We need the body tube of a reusable dental syringe, 10,000 a year. It holds a glass cartridge, 9.0 mm across and 63 to 65 mm long, that is laid in from the side, cap first. All positions run rearward from the tube's front face.

- 0: the cartridge's seat, in a needle adapter with an 11 mm flange and an M10 x 0.5 male plug, 3.5 long.
- 62.5: front face of a 9.4 mm sliding sleeve at rest; 68 when drawn back for loading.
- 73.5 to 76.5: the grip's M12 x 0.5 female thread, then an 11.5 mm bore.
- 77.5: the grip's shoulder, bored 10.5, on which the tube must seat. The sleeve's 10.2 mm lip must stop on the same end face.

The dentist must see at least half the cartridge, with some light from behind. The tube carries 86 N of tension along its axis, and is washed in alkali and steamed at 134 °C. Keep it light.

I turn it from 304 tube, which stands the washing, and ream it to 9.5 mm. That gives the sleeve 0.1 mm of play and the glass 0.5 mm. The outside is 11 mm, a 0.75 mm wall, which keeps it light. Round the front thread 0.5 mm is left, at 86 / (π x 10.5 x 0.5) = 5 MPa.

The loading opening is milled to 0.5 mm from the axis, which makes it 9.4 mm wide for 9.0 mm glass. It is 63.5 mm long, with ends of 5 mm radius from the cutter; the cap end slips under the front bridge. Opposite, a 20 x 7.5 mm window lets in light. Beside it the off-centre pull gives about 46 MPa.

The tail grows to 12 mm for its thread. A plain 11.3 mm end then seats on the grip's shoulder with its outer part and stops the sleeve's lip with its inner part.

CAD program (OpenSCAD, mm):

```openscad
// Barrel.

$fn = 96;

PITCH = 0.5;
SINK = 0.1;
PLUG_D = 10;  // M10 x 0.5 into the barrel
PLUG_L = 3.5;
BARREL_D = 11;  // takes an ISO 11499 cartridge, 9.0 across and 63 to 65 long
BORE_D = 9.5;
BARREL_L = 77.5;
OPENING_FROM = 6.5;
OPENING_TO = 70;
OPENING_R = 5;
OPENING_SILL = 0.5;
WINDOW_FROM = 12;
WINDOW_TO = 32;
WINDOW_W = 7.5;
TAIL_D = 12;  // M12 x 0.5 into the grip; its 4.5 turns bear more than the tube's wall
TAIL_L = 4;
PILOT_D = 11.3;  // its end seats in the grip outside, and stops the sleeve's lip inside
PILOT_L = 1;
PLUG_THREAD_L = PLUG_L + 2 * PITCH;

eps = 0.01;

// A body of revolution about z through corners [diameter, z].
module turned(corners) {
    rotate_extrude()
        polygon([for (c = corners) [c[0] / 2, c[1]]]);
}

// A centred slot along y, length overall.
module slot(length, width) {
    hull()
        for (side = [-1, 1])
            translate([0, side * (length - width) / 2])
                circle(d = width);
}

tail = BARREL_L - TAIL_L;
crest = BARREL_L - PILOT_L;

module barrel() {
    difference() {
        turned([
            [0, 0],
            [BARREL_D, 0],
            [BARREL_D, tail],
            [TAIL_D, tail + (TAIL_D - BARREL_D) / 2],
            [TAIL_D, crest - (TAIL_D - PILOT_D) / 2],
            [PILOT_D, crest],
            [PILOT_D, BARREL_L],
            [0, BARREL_L]
        ]);
        translate([0, 0, -eps]) {
            cylinder(d = BORE_D, h = BARREL_L + 2 * eps);
            cylinder(d = PLUG_D, h = PLUG_THREAD_L + eps);
            cylinder(r1 = PLUG_D / 2 + SINK + eps, r2 = PLUG_D / 2, h = SINK + eps);
        }
    }
}

// loading opening
module opening() {
    translate([0, -OPENING_SILL - OPENING_R, (OPENING_FROM + OPENING_TO) / 2])
        rotate([90, 0, 90])
            linear_extrude(2 * BARREL_D, center = true)
                slot(OPENING_TO - OPENING_FROM, 2 * OPENING_R);
}

// window
module window() {
    translate([0, BARREL_D, (WINDOW_FROM + WINDOW_TO) / 2])
        rotate([90, 0, 0])
            linear_extrude(BARREL_D)
                slot(WINDOW_TO - WINDOW_FROM, WINDOW_W);
}

difference() {
    barrel();
    opening();
    window();
}
```
